- Houses the board that senses magnet poles, on the end of a small linear motor's moving coil.
- Datum: the coil's flat end face, x outward; y = 0 at its middle, z = 0 at the coil's underside. The magnet track's cover is at z = -0.8.
- Two M3 threaded inserts lie in the face at y = ±7, z = 16. Their screws have 7 mm washers.
- The board is 24.9 x 26 x 1 mm, level, with its underside at z = 3.6. It slides in from the coil's side and is then potted. Parts stand 1.3 mm above it and 1.2 mm below.
- Two leads, 4.2 and 2.4 mm thick, leave toward +y at z = 7.5, at x = 5.6 and 1.8.
- The power lead's rubber boot, 9.2 mm across, leaves the face at y = 19.7, z = 17.
- Room: 30 mm along x; top at z = 27.
- Up to 5 m/s and 15 m/s²; flame-retardant, non-magnetic.
- 2,000 a year.

The case must let the field through, locate a board and hold potting. Moulded PBT with glass does all three in one piece.

It is a box 30 mm wide and 11 mm high, reaching 27 mm out and open toward the coil. The box starts at z = 0.5, so it runs 1.3 mm over the track's cover and never touches before the coil does. The width stops at y = 15, just short of the power lead's boot.

Side grooves 1.9 mm high at the mouth take the board's edges. They narrow inward with the 0.5° draft, which also frees the core. Walls are 1.5 mm, and 2.3 mm at the sides above and below the grooves. A notch open to the coil's side lets both leads drop in already soldered to the board.

A flange 3.5 mm thick rises to z = 20.5, with two 3.4 mm holes and 1 mm above and below the washers. On the leads' side an upright web joins it to the box and stiffens it.

The part in CadQuery (millimetres):

```python
"""Narrow Hall case."""

import cadquery as cq

WIDE, NARROW = UNITS = (0, 1)
GLUE_LINE = 0.1
HALL_L = (32, 27)
HALL_W, HALL_H, HALL_LIFT = 30, 11, 0.5
HALL_WALL = 1.5
HALL_DRAFT = 0.5
HALL_R, HALL_ROOT_R = 0.8, 0.4
FLANGE_T, FLANGE_TOP = 3.5, 20.5
WEB_TOP = (15, 20.5)  # an upright web along the case's +y edge
GROOVE_W, GROOVE_DEPTH = 1.9, 0.8
HALL_SCREW_CLEAR = 3.4
HALL_SCREW_PITCH, HALL_SCREW_Z = 14, 16
BOARD_T = 1
BOARD_Z = 3.6
CABLE_Z = 7.5
CABLE_END_Y = 9
SENSOR_D = 4.2
SENSOR_X = 5.6
ROOM_L = [HALL_L[u] - HALL_WALL for u in UNITS]


def rounded_rect(width, height):
    return cq.Sketch().rect(width, height).vertices().fillet(HALL_R)


def hall_hull(u):
    side = HALL_W / 2
    web_y = side - HALL_WALL - GROOVE_DEPTH
    top = HALL_LIFT + HALL_H
    section = (
        cq.Sketch()
        .polygon(
            [
                (-side, HALL_LIFT),
                (side, HALL_LIFT),
                (side, WEB_TOP[u]),
                (web_y, WEB_TOP[u]),
                (web_y, top),
                (-side, top),
                (-side, HALL_LIFT),
            ]
        )
        .vertices()
        .fillet(HALL_R)
    )
    hull = (
        cq.Workplane("YZ")
        .placeSketch(section)
        .extrude(HALL_L[u], taper=HALL_DRAFT)
        .faces(">X")
        .edges()
        .fillet(HALL_ROOT_R)
    )
    flange = (
        cq.Workplane("YZ", origin=(0, 0, (HALL_LIFT + FLANGE_TOP) / 2))
        .placeSketch(rounded_rect(HALL_W, FLANGE_TOP - HALL_LIFT))
        .extrude(FLANGE_T, taper=HALL_DRAFT)
    )
    return hull.union(flange)


def hall_room(u):
    """Open toward the coil, with a groove for each edge of the board, and a notch for the two leads."""
    inner = HALL_W - 2 * HALL_WALL
    room = (
        cq.Workplane("YZ", origin=(0, 0, HALL_LIFT + HALL_H / 2))
        .placeSketch(rounded_rect(inner - 2 * GROOVE_DEPTH, HALL_H - 2 * HALL_WALL))
        .extrude(ROOM_L[u], taper=HALL_DRAFT)
        .faces(">X")
        .edges()
        .fillet(HALL_ROOT_R)
    )
    grooves = (
        cq.Workplane("YZ", origin=(0, 0, BOARD_Z + BOARD_T / 2))
        .rect(inner, GROOVE_W)
        .extrude(ROOM_L[u], taper=HALL_DRAFT)
    )
    notch_w = SENSOR_D + GLUE_LINE
    notch = (
        cq.Workplane("XZ", origin=(0, CABLE_END_Y, CABLE_Z))
        .slot2D(2 * SENSOR_X + notch_w, notch_w)
        .extrude(-HALL_W / 2)
    )
    return room.union(grooves).union(notch)


u = NARROW

result = (
    hall_hull(u)
    .cut(hall_room(u))
    .copyWorkplane(cq.Workplane("YZ", origin=(FLANGE_T, 0, HALL_SCREW_Z)))
    .rarray(HALL_SCREW_PITCH, 1, 2, 1)
    .hole(HALL_SCREW_CLEAR, FLANGE_T)
)
```
